You're designing the adapter between a robot's roll joint and its forearm tube. Distances are from the joint's face. The joint ends in a neck 146 in diameter with a spigot 123.88 across and 15 long. That has sixteen radial M5 threads 8.5 from the face, for countersunk screws, and a 4 mm pin at radius 66.5, midway between two threads, standing out 4. A rubber band, 1.5 thick and 17 wide, must lie flush over the screws. The tube is aluminium, 96 outside and 90 inside, starts at 30.5, and is bonded on; four 6 mm cross pins, 45° and 135° round from the 4 mm pin on either side, sit at 50. Power cables pass through and need 60 clear. The joint gives up to 841 Nm of torque, and bending can be as high. Indoors, 100 a year.

All its main faces are round and share one axis, so the collar is turned from 6061-T6 tube and drilled in a jig.

On the joint's side is a socket 124 across and 16 deep, inside a 146 neck. A step 1.5 deep and 17 wide takes the band. In bending, the worst of the sixteen screws sees 4 x 841 / 0.124 / 16 = 1.7 kN.

The outside then tapers to a shoulder, 100 in diameter, at 30. From there a sleeve 89.6 across runs 40 mm into the tube, leaving 0.2 all round for adhesive. About 10,700 mm2 of bond carry the peak torque at 1.8 MPa of shear. The sleeve's bore is 82, so the cables pass freely, and in bending it sees 44 MPa through the pin holes. Those are 0.03 under size, so the pins press in.

CAD program (build123d, mm):

```python
"""Root collar."""

import math
from types import SimpleNamespace
from build123d import *

BREAK = 0.5
DOWEL_GRIP = 0.03
BAND_T = 1.5
BOARD_T = 1.6
RACE_FRONT = -1
POST_H = 3
HEAD_SUNK = 0.3
RING_T = 4
RING_GAP = 1
CARRIER_STEP = 2
HUB_LIP = 2
HUB_PITCH = 1
LARGE_PLUGS = {"bus": (30, 7.5), "shaft": (-21, 0), "port": (42, 0), "wrist": (-33, -14), "motor": (-1.5, -32.5), "brake": (44, 18), "encoder": (39, 27)}


def joint_size(**given):
    """One size of joint. z runs along its axis toward the output, from the housing's front face; its side port points along +x."""
    s = SimpleNamespace(**given)
    s.race_seat = RACE_FRONT - s.race_screw
    s.case_front = RACE_FRONT - s.race_t
    s.gear_front = s.case_front - s.case_t
    s.front_step = s.gear_front - 0.5
    s.gear_seat = s.gear_front + s.case_t - s.gear_screw - HEAD_SUNK
    s.gear_back = s.gear_front - s.gear_t
    s.output = s.gear_front + s.cup_l
    s.cam_back = s.gear_back + (s.gear_t - s.cam_t) / 2
    s.cam_front = s.cam_back + s.cam_t
    s.can_front = s.gear_back - s.plate_t
    s.seat = s.can_front - s.can_flange
    s.front_bearing = s.gear_back - 2 - s.bearing_t
    s.collar = s.front_bearing - 3
    s.stack_back = s.collar + s.overhang - s.stack
    s.can_floor = s.stack_back - s.winding - s.lead_room
    s.can_back = s.can_floor - s.bearing_t - 2 - s.washer
    s.rear_bearing = s.can_floor - s.bearing_t
    s.brake_back = s.can_back - s.brake_t
    s.lead = s.can_floor + s.lead_d / 2 + 0.5
    s.reader = s.brake_back - 1 - RING_T - RING_GAP
    s.output_ring = s.reader - BOARD_T - RING_GAP - RING_T
    s.tube_back = s.output_ring - 0.5 - s.steady[3]
    s.tube_end = s.tube_back + HUB_LIP
    s.tube_bore = s.tube_d - 2 * s.tube_wall
    s.hub_thread = s.tube_bore + HUB_PITCH
    s.carrier_back = s.tube_back - 1
    s.carrier_bore = s.brake_d + 2
    s.carrier_seat = s.can_back + CARRIER_STEP + 1.5 * s.small - s.carrier_screw_l
    s.encoder_d = s.bearing_bore + 14
    s.reader_screw_r = s.carrier_bore / 2 - 3.5
    s.board = s.carrier_back - POST_H
    s.radial_z = s.spigot / 2 + 1
    s.screw_seat = s.neck_d / 2 - BAND_T - HEAD_SUNK
    s.dowel_r = (s.spigot_d + s.neck_d) / 4 - 1
    s.brake_screw_r = s.brake_d / 2 - s.small
    s.cap_screw_r = s.d / 2 - s.small - 2
    s.lip_d = 2 * (s.cap_screw_r - s.small - 1)
    s.cap_thread = 2 * s.small - 1
    s.cap_seat = s.cap_screw_l - s.cap_thread
    s.offset = s.port_z + s.neck
    s.band = s.spigot + 2
    return s


MEDIUM = joint_size(
    name="Medium", play=0.12, d=156, wall=5, rim=166, dome=182, dome_r=55, crown=152, nose=(152, 4), port_z=86, port=97, cap=24, cap_r=8, cap_screw_l=25, ribs=(8, 5.5), bore=142, ring_d=110, ring_t=13,
    neck_d=146, neck=22, spigot_d=124, spigot=15, count=16, radial=5, radial_l=20, dowel=4, pocket_d=84, case_t=10, scallop=11,
    race_bore=104, race_d=119, race_od=148, race_t=13, roller=5, race_pilot=145, race_screw=4, race_screw_l=16, race_count=16, race_pcd=136, inner_d=123, inner_top=8, inner_screw=4, inner_screw_l=20, inner_pcd=113,
    gear=40, gear_d=135, gear_t=17, gear_pilot=110, gear_pcd=120, gear_screw=6, gear_screw_l=40, cup_d=102, cup_l=34, cam_t=14, boss_d=64, boss_bore=32, boss_t=4, boss_pcd=50, boss_screw=10, boss_screw_l=25,
    plate_t=4, can_d=108, can_flange=4, stator_d=100, stator_bore=72, stack=30, overhang=2, winding=6, lead_room=2.5, lead_d=10, phase_d=3, bearing="6907", bearing_bore=35, bearing_d=55, bearing_t=10, shaft_d=41, shaft_bore=25, washer=2,
    small=4, brake_d=84, brake_t=22, brake_screw_l=25, carrier_d=110, carrier_screw_r=49, carrier_screw_l=40, steady=("6707", 35, 44, 5), tube_d=23, tube_wall=2, hub_flats=24, v_ring=(4, 6),
    post_r=50.5, board_d=116, board_hole=28, board_flat=52, plugs=LARGE_PLUGS, bridge_pitch=14.5, heat_pad=(44, 38),
    motor="48 V 1.1 kW 3.8 Nm", holds=5, grams=(770, 160, 740, 845, 390, 700), race_grams=(580, 480), rated=456, peak=841, speed=110)
FORE_TUBE_D = 96
FORE_TUBE_WALL = 3
SLEEVE = 40
GLUE_GAP, TUBE_PIN, TUBE_PINS, TUBE_PIN_AT = 0.4, 6, (45, 135, 225, 315), 20  # the play that takes up a drawn tube's bore; the flush pins that clock each collar
ROOT_COLLAR = 30
CLEARANCE = {3: 3.4, 4: 4.5, 5: 5.5, 6: 6.6, 8: 9, 10: 11, 12: 13.5, 14: 15.5}
POINT = 0.5 / math.tan(math.radians(59))  # a drill's point, in diameters


def outline(points):
    """A face through (x, y) or (x, y, c): c > 0 chamfers that corner, c < 0 rounds it."""
    corners, runs = [Vector(*p[:2]) for p in points], []
    for k, p in enumerate(points):
        c, here = (p[2] if len(p) > 2 else 0), corners[k]
        back, on = (corners[k - 1] - here).normalized(), (corners[(k + 1) % len(points)] - here).normalized()
        half = math.acos(max(-1, min(1, back.dot(on)))) / 2
        setback = c if c >= 0 else -c / math.tan(half)
        runs.append((here + back * setback, here + (back + on).normalized() * (c - c / math.sin(half)) if c < 0 else None, here + on * setback))
    edges = []
    for (start, middle, end), following in zip(runs, runs[1:] + runs[:1]):
        if middle is not None:
            edges.append(Edge.make_three_point_arc(start, middle, end))
        elif (end - start).length > 1e-6:
            edges.append(Edge.make_line(start, end))
        if (following[0] - end).length > 1e-6:
            edges.append(Edge.make_line(end, following[0]))
    face = Face(Wire(edges))
    return face if face.normal_at().Z > 0 else -face


def profile(*points):
    """Half the section of a round piece, as (radius, z), ready to revolve about Z."""
    return Plane.XZ * outline(points)


def cutter(*points):
    return Solid.revolve(profile(*points), 360, Axis.Z)


def hole(d, depth):
    """Holes go down from z = 0."""
    return cutter((0, 1), (d / 2, 1), (d / 2, -depth), (0, -depth))


def blind(d, depth):
    return cutter((0, 1), (d / 2, 1), (d / 2, -depth), (0, -depth - d * POINT))


def countersunk(m, depth):
    """For an ISO 10642 head whose top lies at z = 0."""
    head, r = 1.12 * m, CLEARANCE[m] / 2
    return cutter((0, 0.6), (head + 0.6, 0.6), (r, r - head), (r, -depth), (0, -depth))


def drill(tool, spots):
    add([spot * tool for spot in spots], mode=Mode.SUBTRACT)


def circle_of(r, z, angles, flip=False):
    """Places on a bolt circle, facing +z, or -z if flipped; a count spaces them evenly."""
    angles = [360 * k / angles for k in range(angles)] if isinstance(angles, int) else angles
    return [Location((0, 0, 0), (0, 0, a)) * Location((r, 0, z), (180 * flip, 0, 0)) for a in angles]


def radial_spots(s, r):
    """The ring of screws that holds a spigot in its socket; z = 0 is the joint face."""
    return [Location((0, 0, 0), (0, 0, 360 * (k + 0.5) / s.count)) * Location((r, 0, s.radial_z), (0, 90, 0)) for k in range(s.count)]


def socket_holes(s, at=Location()):
    drill(countersunk(s.radial, s.screw_seat - s.spigot_d / 2 + 1), [at * p for p in radial_spots(s, s.screw_seat)])
    drill(blind(s.dowel + 0.1, 5.5), [at * p for p in circle_of(s.dowel_r, 0, 1, flip=True)])


def socket_line(s):
    return [(s.spigot_d / 2, s.spigot + 1), (s.spigot_d / 2, 0, BREAK), (s.neck_d / 2 - BAND_T, 0), (s.neck_d / 2 - BAND_T, s.band), (s.neck_d / 2, s.band)]


def sleeve_line(tube_d, wall, z, way):
    """The sleeve that is bonded into a link's tube, from the collar's shoulder at z."""
    r = tube_d / 2 - wall
    return [(r - 4, z + way * SLEEVE, BREAK), (r - GLUE_GAP / 2, z + way * SLEEVE, 1), (r - GLUE_GAP / 2, z)]


def pin_spots(tube_d, z):
    """On a link tube's outside."""
    return [Location((0, 0, 0), (0, 0, a)) * Location((tube_d / 2, 0, z), (0, 90, 0)) for a in TUBE_PINS]


def sleeve_holes(tube_d, z):
    drill(hole(TUBE_PIN - DOWEL_GRIP, 9), pin_spots(tube_d, z))


s, sleeve = MEDIUM, sleeve_line(FORE_TUBE_D, FORE_TUBE_WALL, ROOT_COLLAR, 1)
with BuildPart() as collar:
    revolve(profile(*socket_line(s), (s.neck_d / 2, s.band + 3, 2), (FORE_TUBE_D / 2 + 6, ROOT_COLLAR - 6, -6), (FORE_TUBE_D / 2 + 2, ROOT_COLLAR), *sleeve[::-1], (sleeve[0][0], s.spigot + 1, BREAK)), Axis.Z)
    socket_holes(s)
    sleeve_holes(FORE_TUBE_D, ROOT_COLLAR + TUBE_PIN_AT)

result = collar.part
```
